Inside a carrier vehicle, a small loaded truck rolls sideways on two steel tracks and out over the vehicle's edge. A bearer holds up each track.

- Two frame tubes support the bearer from x = 320 to 420 mm on each side of the middle. Their tops are at z = 15.
- The track's underside is at z = 55. The track is 1,200 mm long and must be carried almost to its ends.
- Four M5 countersunk screws hold the track, at x = ±185 and ±550.
- One wheel can put 4.3 kN anywhere on the track, ends included. The wheels' middle runs 23 mm from the bearer's middle, toward the floor plate.
- Across its length there are about 90 mm of room, between the floor plate and a conveyor.
- The ends need closing against dirt, inside the track's length.
- Cold-store air, down to -30 °C. 700 bearers a year.

Forty millimetres of height is given, and the load hangs out past the last support. A 50 x 40 x 5 mm hollow section in S355 suits both. It only has to be sawn, drilled and tapped, and its flat top carries the track.

The overhang decides the wall. With the wheel at the very end, 4.3 kN acts 177 mm beyond the tube: 760 N m on a modulus of 7,700 mm³, or 99 MPa. The end sinks by a few tenths of a millimetre, so the wheel meets no real step as it leaves. Between the supports the same wheel gives 690 N m, so neither place is wasteful. Running 23 mm off the middle, the wheel also twists the bearer with 99 N m, which the closed section takes at about 6.5 MPa of shear. The top's corners are rounded to 10 mm, so the wheel's middle stands 8 mm beyond the flat and the track pulls on its screws: 2.3 kN if one takes it all, which an M5 bears.

The M5 threads go through the 5 mm top wall, which gives six turns. They are tapped after welding. The length is 1,194 mm, which leaves 3 mm at each end for the head of a plastic plug.

The model, in CadQuery:

```python
"""Track bearer, drawn about its own middle: its length, the brief's x, lies along z, and its top faces +y."""

import cadquery as cq

PLUG_T = 3
TUBE_WALL = 5
TRACK_L = 1200
TRACK_SCREWS = (-550, -185, 185, 550)
BEARER_W = 50
BEARER_H = 40
BEARER_L = TRACK_L - 2 * PLUG_T


def tube(width, high, wall, length):
    """Hollow section along z."""
    outer = cq.Workplane("XY").box(width, high, length).edges("|Z").fillet(2 * wall)
    inner = cq.Workplane("XY").box(width - 2 * wall, high - 2 * wall, length).edges("|Z").fillet(wall)
    return outer.cut(inner)


def make_track_bearer():
    screws = (
        cq.Workplane("XZ", origin=(0, BEARER_H / 2, 0))
        .pushPoints([(0, x) for x in TRACK_SCREWS])
        .circle(5 / 2)
        .extrude(2 * TUBE_WALL)
    )
    return tube(BEARER_W, BEARER_H, TUBE_WALL, BEARER_L).cut(screws)


result = make_track_bearer()
```
